- Ends a link of a surgical holding arm and forms half of its lockable elbow.
- Datum: where the link's centreline (z) meets the elbow's axis (x, toward the other half).
- Link tube: 56 mm outside, 48.6 bore, ends at z = -38; four M6 screws at z = -51.
- A 16 mm rod in an 18 x 15 bush pushes 9.3 kN along z on a 46 mm wedge, which enters from -x and draws a 12 mm bolt along x.
- Three disc springs, 28 mm wide, 5.85 high together, press on the wedge's nose at x = 9.5.
- A bronze cone, 63 mm wide and sloping 30° to the axis, meets the hub at x = 35.5; it is 5 mm deep. An 8 mm stop pin stands at radius 20.
- A key lead is clipped on outside with one M3 screw.
- Bending: 137 N m.
- 240 a year.

Bores on two crossing axes and high forces call for milling from a block. 7075-T6 gives strength at low weight.

A barrel of 68 mm surrounds the elbow's axis. A tail 56 mm wide joins it with 11 mm radii, and a spigot 26 mm long is bonded into the tube's bore and screwed. At its screw holes the spigot sees about 7 MPa from the rod's reaction and 15 MPa from bending.

The wedge's pocket is 46.2 mm wide and ends at x = 10. Its wall is 10.9 mm, so 9.3 kN pulls the two sides with about 11 MPa. Behind it a 28.6 mm well takes the springs, with its floor at x = 15.35.

The conical seat is 5.5 mm deep, 0.5 more than the cone, so the cone bears on its slope and not on the floor. The rod's hole is opened to 18.5 mm up to the bush's seat, which lets the bush slide in before it is pressed.

The model, in OpenSCAD:

```openscad
// Elbow hub.

$fn = 96;

PITCH = [[3, 0.5], [6, 1.0]];
DRILL_POINT = 118;
BOND = 0.06;
PIN_PRESS = 0.02;
ELBOW_HALF = 37;
HOLD_TUBE_D = 56;
HUB_SEAT_D = 48.6;
ELBOW_HUB_D = 68;
HUB_TAIL = 38;
HUB_SPIGOT = 26;
HUB_OUTER = 28;
FRICTION_T = 3;
ELBOW_PIN_R = 20;
CONE_D = 63;
CONE_ANGLE = 30;
CONE_RECESS = 5.5;
ELBOW_PIN = 8;
WEDGE_D = 46;
ELBOW_BOLT = 12;
POCKET_FLOOR = 10;
ROD_BUSH_D = 18;
ROD_BUSH_END = 38.5;
WEDGE_TIP = 9.5;
ELBOW_DRAG_D = 28;
ELBOW_DRAG_H = 1.95;
ELBOW_DRAG_DISCS = 3;
DRAG_WELL_D = ELBOW_DRAG_D + 0.6;
DRAG_FLOOR = WEDGE_TIP + ELBOW_DRAG_DISCS * ELBOW_DRAG_H;
LEAD_CLIP_ANGLE = -121;
LEAD_CLIP_R = 28.5;
HUB_FACE = ELBOW_HALF - FRICTION_T / 2;
HUB_FLOOR = HUB_FACE - CONE_RECESS;
TAIL_FILLET = 11;
EPS = 0.01;

// Stands a piece on the plane at x, with its z along +x and its y up.
module along_x(x) {
    translate([x, 0, 0]) rotate([90, 0, 90]) children();
}

// A drilled or reamed hole, down from z = 0.
module bore(d, depth, tap = 0, thread = 0) {
    above = 0.1;  // starts clear of a curved face
    rotate_extrude()
        polygon(concat(
            [[0, above], [0, -depth - d / 2 / tan(DRILL_POINT / 2)], [d / 2, -depth]],
            tap > 0 ? [[d / 2, -thread], [tap / 2, -thread], [tap / 2, above]]
                    : [[d / 2, above]]
        ));
}

module tapped(screw, thread) {
    pitch = lookup(screw, PITCH);
    bore(screw - pitch, thread + 2 * pitch, screw, thread);
}

// Places on a cylinder of diameter d, looking out.
module radial(d, z, count, start = 0) {
    for (k = [0 : count - 1])
        rotate([0, 0, start + k * 360 / count])
            translate([d / 2, 0, z])
                rotate([0, 90, 0]) children();
}

// The square tail below the round hub, with a fillet where they meet.
module tail_section() {
    w = HOLD_TUBE_D / 2;
    cx = w + TAIL_FILLET;
    reach = ELBOW_HUB_D / 2 + TAIL_FILLET;
    cy = -sqrt(reach * reach - cx * cx);
    sweep = acos(cx / reach);
    steps = 12;
    side = concat(
        [for (i = [0 : steps])
            let (a = 180 - sweep * (1 - i / steps))
            [cx + TAIL_FILLET * cos(a), cy + TAIL_FILLET * sin(a)]],
        [[w, -HUB_TAIL]]
    );
    polygon(concat(
        [[0, 0]],
        side,
        [for (i = [len(side) - 1 : -1 : 0]) [-side[i][0], side[i][1]]]
    ));
}

module elbow_hub_holes() {
    end = HUB_TAIL + HUB_SPIGOT;

    along_x(HUB_FACE) bore(ELBOW_BOLT + 0.2, HUB_FACE - 8);

    // Reamed under size, for a hardened pin that is pressed in.
    along_x(HUB_FLOOR) translate([0, ELBOW_PIN_R, 0]) bore(ELBOW_PIN - PIN_PRESS, 13.5);

    translate([0, 0, -end]) rotate([180, 0, 0]) {
        bore(ROD_BUSH_D + 0.5, end - ROD_BUSH_END - 2);
        bore(ROD_BUSH_D, end - 18);
    }

    radial(HUB_SEAT_D, -HUB_TAIL - HUB_SPIGOT / 2, 4, 45) tapped(6, 10);

    rotate([LEAD_CLIP_ANGLE, 0, 0])
        translate([-HUB_OUTER, 0, -LEAD_CLIP_R])
            rotate([0, -90, 0]) tapped(3, 7);
}

difference() {
    union() {
        along_x(-HUB_OUTER) cylinder(h = HUB_OUTER + HUB_FACE, d = ELBOW_HUB_D);
        along_x(-HUB_OUTER) linear_extrude(height = 2 * HUB_OUTER) tail_section();
        translate([0, 0, -HUB_TAIL - HUB_SPIGOT])
            cylinder(h = HUB_SPIGOT + 1, d = HUB_SEAT_D - BOND);
    }

    // wedge pocket
    along_x(-HUB_OUTER - EPS)
        cylinder(h = HUB_OUTER + POCKET_FLOOR + EPS, r = WEDGE_D / 2 + 0.1);

    // drag well
    along_x(0) cylinder(h = DRAG_FLOOR, d = DRAG_WELL_D);

    // friction cone
    along_x(HUB_FLOOR)
        cylinder(h = CONE_RECESS + EPS,
                 r1 = CONE_D / 2 - CONE_RECESS * tan(CONE_ANGLE),
                 r2 = CONE_D / 2 + EPS * tan(CONE_ANGLE));

    elbow_hub_holes();
}
```
